Each drive wheel of a small indoor robot hangs on a carrier that slides on two upright posts. One bracket below the 3 mm base plate and one above it hold the posts' ends. 800 are needed a year, and one design should serve all places.

Measured from the plate's face and the middle between the posts:
- Posts 33 mm either side along the robot, with 8 mm ends.
- Between plate and bracket, 87 mm must stay free for the carrier (96 mm long), its travel and its buffers.
- Plate: 6 mm dowels at 108 mm either side; M6 threads at (16, 108) and (-16, -108), across and along. On the other diagonal, 11 mm nuts of the opposite bracket stand out.
- Four cap screws under the carrier, 4 and 20 mm outboard and 14.5 mm either side, need a 5 mm key from below.
- The upper bracket carries a shelf spacer, M4, in its middle.
- Room: 32 mm towards the tyre, 97 mm from the plate.
- Loads: 220 N in any level direction at the posts' ends, 105 N spring force a post.

A top-hat section folded from 4 mm S235 gives two feet, two walls and a floor in one piece. It is 56 mm wide, 180 mm over the walls and 91 mm deep, which leaves the 87 mm inside. Pushed along the robot with 220 N, each wall bends with at most 110 N x 87 mm. That is 64 MPa.

The hole pattern lets one part do every job. Bolt holes lie on one diagonal and 13 mm clearance holes for the opposite nuts on the other. Turned over, the bracket uses the other diagonal. One round dowel hole and one slot locate it without forcing the pitch, so the bolts can have 7.5 mm holes.

The key openings are repeated on both sides of the middle, so the bracket may go on either way round. The central hole is tapped M4 for the shelf spacer. Post and dowel holes are reamed in one jig after folding, because bending tolerance would otherwise tilt the posts.

CAD program (FreeCAD, mm):

```python
"""Suspension bracket."""

import math

import FreeCAD as App
import Part
from FreeCAD import Vector


def both(*points):
    """Each place and its twin on the other side of x = 0."""
    return [(side * x, y) for x, y in points for side in (1, -1)]


WIDE = {4: 5.5, 6: 7.5}  # clearance holes across bends and welds
BASE_Z = 127
DOWEL_HOLE = 6.1
POST_Y = 33
PIN_HOLE = 8.2
HANGER_W, HANGER_HALF, HANGER_Z, HANGER_T = 56, 90, 36, 4
HANGER_H = BASE_Z - HANGER_Z
HANGER_FIX, HANGER_FOOT, NUT_ROOM = (16, 108), 30, 13
HANGER_BOLTS = [(side * HANGER_FIX[0], side * HANGER_FIX[1]) for side in (1, -1)]  # turned over, a bracket takes the other diagonal
CAP_X = 12
CAP_FIX = (16, 29)
KEY_HOLE = 7


def rounded(points, radii):
    """The edges of an open polyline with an arc at each inner corner."""
    edges = []
    start = points[0]
    for before, p, after, r in zip(points, points[1:], points[2:], radii):
        a = (before - p).normalize()
        b = (after - p).normalize()
        angle = a.getAngle(b) / 2
        first = p + a * (r / math.tan(angle))
        last = p + b * (r / math.tan(angle))
        middle = p + (a + b).normalize() * (r / math.sin(angle) - r)
        edges.append(Part.LineSegment(start, first).toShape())
        edges.append(Part.Arc(first, middle, last).toShape())
        start = last
    edges.append(Part.LineSegment(start, points[-1]).toShape())
    return edges


def folded(x, line, t, r=None):
    """The section at x of a sheet that lies to the left of line, bent with the inside radius r."""
    r = r or t
    near = [Vector(x, y, z) for y, z in line]
    ways = [(b - a).normalize() for a, b in zip(near, near[1:])]
    lefts = [Vector(0, -w.z, w.y) for w in ways]
    far = [p + (a + b) * (t / (1 + a.dot(b))) for p, a, b in zip(near, lefts[:1] + lefts, lefts + lefts[-1:])]
    outside = [a.cross(b).x > 0 for a, b in zip(ways, ways[1:])]
    edges = rounded(near, [r + t if out else r for out in outside])
    edges.append(Part.LineSegment(near[-1], far[-1]).toShape())
    edges += rounded(far[::-1], [r if out else r + t for out in outside[::-1]])
    edges.append(Part.LineSegment(far[0], near[0]).toShape())
    return Part.Face(Part.Wire(edges))


def hat(x, half, depth, foot, t):
    """A top-hat section that hangs from its two feet: half and depth are outside sizes."""
    return folded(x, [(-half - foot, -t), (-half, -t), (-half, -depth), (half, -depth), (half, -t), (half + foot, -t)], t)


def hole(x, y, d):
    """A cutter for a round hole through the whole height."""
    return Part.makeCylinder(d / 2, HANGER_H + 2, Vector(x, y, -HANGER_H - 1))


def slot(x, y, length, d, angle=0):
    """A cutter for a slot through the whole height: length is between the end centres."""
    h, r, z = length / 2, d / 2, -HANGER_H - 1
    wire = Part.Wire([
        Part.LineSegment(Vector(-h, -r, z), Vector(h, -r, z)).toShape(),
        Part.Arc(Vector(h, -r, z), Vector(h + r, 0, z), Vector(h, r, z)).toShape(),
        Part.LineSegment(Vector(h, r, z), Vector(-h, r, z)).toShape(),
        Part.Arc(Vector(-h, r, z), Vector(-h - r, 0, z), Vector(-h, -r, z)).toShape(),
    ])
    cutter = Part.Face(wire).extrude(Vector(0, 0, HANGER_H + 2))
    cutter.rotate(Vector(0, 0, 0), Vector(0, 0, 1), angle)
    cutter.translate(Vector(x, y, 0))
    return cutter


bracket = hat(-HANGER_W / 2, HANGER_HALF, HANGER_H, HANGER_FOOT, HANGER_T).extrude(Vector(HANGER_W, 0, 0))

cuts = [hole(x, y, WIDE[6]) for x, y in HANGER_BOLTS]
cuts += [hole(x, -y, NUT_ROOM) for x, y in HANGER_BOLTS]  # clear of the other bracket's nuts
cuts.append(hole(0, HANGER_FIX[1], DOWEL_HOLE))
cuts.append(slot(0, -HANGER_FIX[1], 3, DOWEL_HOLE, 90))
cuts += [hole(0, y, PIN_HOLE) for y in (POST_Y, -POST_Y)]
cuts.append(hole(0, 0, 4))  # carries the shelf on the upper bracket
for y in (CAP_FIX[1] / 2, -CAP_FIX[1] / 2):  # a key reaches the cap screws, whichever way round it is fitted
    cuts.append(slot(0, y, 2 * CAP_X - CAP_FIX[0], KEY_HOLE))
    cuts += [hole(hx, hy, KEY_HOLE) for hx, hy in both((CAP_X + CAP_FIX[0] / 2, y))]

result = bracket.cut(cuts)
Part.show(result)
```
